Datum: the underside of the electronics box (z = 0); x is rearward from the wheel's axis.

- Job: stops water and grit thrown up behind a unicycle's tyre.
- Tyre: 536 mm in diameter, 100 mm wide. Its centre moves between z = −378 and z = −278.
- Box: flat underside, with M4 threads at x = 175 and 206, y = ±30.
- A screw tip reaches the underside at x = 187, y = 45 and must not be covered.
- Battery housings: inner faces at y = ±60.
- Loads: spray, small stones and shaking; it must never touch the tyre.
- 1,500 a year, with no press tools.

Without press tools the guard cannot be a curved shell, so it follows the tyre in flats: one strip of sheet with three bends. The first flat is screwed under the box. The next two drop behind the tyre, and the last kicks outward as a lip.

The tightest place is the lowest bend with the wheel fully up. It lies about 297 mm from the wheel's centre, so some 28 mm remains to the tyre.

The strip is 96 mm wide, close to the tyre's own width, and leaves 12 mm to the housings on each side. A half-round notch in one edge clears the screw tip.

I use 1.5 mm 5052-H32, which folds well to a 3 mm inside radius. All four holes are in the first flat, clear of the bends. The lower corners are rounded to 6 mm. It is laser-cut, folded, tumbled and anodised.

The part in FreeCAD (millimetres):

```python
"""Mudguard."""

import math

import FreeCAD as App
import Part
from FreeCAD import Vector

HOUSING_Z = 206
HOUSING_H = 437
LID_T = 3
BOX_Z = HOUSING_Z + HOUSING_H + LID_T
WALL_X = 206
BOARD_X = 12
INLET_SCREWS = [(144.5, -25), (144.5, 19), (175, -50), (175, 50)]
GUARD_W, GUARD_T, GUARD_R, GUARD_SCREWS = 96, 1.5, 6, [(x, y) for x in (175, WALL_X) for y in (-30, 30)]
GUARD_NOTCH = (BOARD_X + INLET_SCREWS[-1][0], GUARD_W / 2, 12)  # clears the tip of a board screw
GUARD_LINE = [(165, BOX_Z), (225, BOX_Z), (278, 550), (283, 458), (302, 441)]

# ends of the straight runs and middles of the bends along the middle of the sheet, each with its direction
line = [Vector(x, -GUARD_W / 2, z - BOX_Z - GUARD_T / 2) for x, z in GUARD_LINE]
runs = [(b - a).normalize() for a, b in zip(line, line[1:])]
stations = [(line[0], runs[0])]
for corner, a, b in zip(line[1:-1], runs, runs[1:]):
    half = a.getAngle(b) / 2
    setback = 2.5 * GUARD_T * math.tan(half)
    inset = 2.5 * GUARD_T * (1 / math.cos(half) - 1)
    middle = corner + (b - a).normalize() * inset
    stations += [(corner - a * setback, a), (middle, (a + b).normalize()), (corner + b * setback, b)]
stations.append((line[-1], runs[-1]))


def side(offset):
    """Points of the bent line, moved sideways by offset."""
    return [p + Vector(-d.z, 0, d.x) * offset for p, d in stations]


def trace(points):
    """Draw straight runs and tangent bends in turn."""
    edges = []
    for i in range(0, len(points) - 2, 3):
        edges.append(Part.LineSegment(points[i], points[i + 1]).toShape())
        edges.append(Part.Arc(*points[i + 1:i + 4]).toShape())
    edges.append(Part.LineSegment(points[-2], points[-1]).toShape())
    return edges


upper = side(GUARD_T / 2)
lower = side(-GUARD_T / 2)[::-1]
profile = trace(upper) + [Part.LineSegment(upper[-1], lower[0]).toShape()]
profile += trace(lower) + [Part.LineSegment(lower[-1], upper[0]).toShape()]

guard = Part.Face(Part.Wire(profile)).extrude(Vector(0, GUARD_W, 0))
end = max(guard.Faces, key=lambda face: face.CenterOfMass.x)
guard = guard.makeFillet(GUARD_R, [edge for edge in end.Edges if edge.BoundBox.YLength < 1])
for x, y in GUARD_SCREWS:
    guard = guard.cut(Part.makeCylinder(4.5 / 2, GUARD_T, Vector(x, y, -GUARD_T)))
guard = guard.cut(Part.makeCylinder(GUARD_NOTCH[2] / 2, GUARD_T, Vector(*GUARD_NOTCH[:2], -GUARD_T)))

result = guard
Part.show(result)
```
